Needed 1,500 times a year, this short shaft passes the drive of a paper feeder through the machine's far frame, from an electric clutch outside to a removable feed shaft inside, with at most 0.6 N·m. Positions are from the machine's middle: a flanged bush of 8 mm bore lies between 165 and 181 mm; the clutch's hub fills 182.3 to 208.5 mm, with an 8 mm bore and two flats 6.16 mm apart, and must be kept from sliding off; on it sits a pulley of 13.4 mm pitch radius, whose belt runs at 187 mm; and a sleeve of 12 mm bore, from 97 to 141 mm with a set screw at 133 mm, joins the stub to the feed shaft, whose end is at 113 mm and which must be free to slide 10 mm toward the stub when it is taken out.

The inner end is a compromise: far enough out to let the feed shaft slide 10 mm, far enough in for the sleeve to hold it. At 125 mm it leaves a 12 mm gap and 16 mm inside the sleeve, with the set screw 8 mm from the end.

From there to 164.8 mm the stub is 12 mm bright bar, 11.96 mm across to suit the sleeve. It then steps down to a 7.95 mm journal, and that shoulder bears against the bush with 0.2 mm of play.

Beyond the bush two flats, 6.1 mm apart, run from 182.3 mm to the outer end at 211.7 mm. Through them the clutch's hub drives the stub. A groove at 208.5 mm takes a size 6 retaining ring. Taken as a 6.1 mm round, the flatted part sees 16 × 600 / (π × 6.1³) = 13 MPa in torsion. The belt bends it too: it drives with 600 / 13.4 = 45 N and, with its tension, may load the stub with twice that, 90 N, at 4.7 mm from where the flats begin. That adds 32 × 90 × 4.7 / (π × 6.1³) = 19 MPa. Together they come to √(19² + 3 × 13²), about 30 MPa, under a tenth of the drawn steel's yield point.

Free-cutting steel suits the turning and milling, and zinc plating keeps it from rusting.

The model, in FreeCAD:

```python
"""Feed stub."""

import FreeCAD as App
import Part
from FreeCAD import Vector

SIDES = (-1, 1)
OUTER = 179
PLAY = 0.2
BORE, JOURNAL, FLAT, GROOVE, CLIP = 8, 7.95, 3.05, 6, 0.7  # the clutch's hub drives the two flats; groove for DIN 6799 size 6
WHEEL_Y = 182.3
SHAFT_D = 11.96
BUSH_L = 14
CLUTCH_END = 208.5
SPLIT = 119
SPLIT_GAP = 12

start = SPLIT + SPLIT_GAP / 2
shoulder = OUTER - BUSH_L - PLAY
end = CLUTCH_END + 3.2
r = JOURNAL / 2

# A profile of (radius, z), revolved.
profile = [
    # An end that goes into the coupling.
    (0, start),
    (SHAFT_D / 2 - 0.5, start),
    (SHAFT_D / 2, start + 0.5),
    # One end of a shaft as (radius, z), from its shoulder outward.
    (SHAFT_D / 2, shoulder - 0.5),
    (SHAFT_D / 2 - 0.5, shoulder),
    (r, shoulder),
    (r, CLUTCH_END),
    (GROOVE / 2, CLUTCH_END),
    (GROOVE / 2, CLUTCH_END + CLIP + 0.1),
    (r, CLUTCH_END + CLIP + 0.1),
    (r, end - 0.5),
    (r - 0.5, end),
    (0, end),
    (0, start),
]
wire = Part.makePolygon([Vector(x, 0, z) for x, z in profile])
shaft = Part.Face(wire).revolve(Vector(0, 0, 0), Vector(0, 0, 1), 360)

flats = [
    Part.makeBox(
        BORE - FLAT, 2 * BORE, end - WHEEL_Y,
        Vector(k * (FLAT + BORE) / 2 - (BORE - FLAT) / 2, -BORE, WHEEL_Y),
    )
    for k in SIDES
]

result = shaft.cut(flats)
Part.show(result)
```
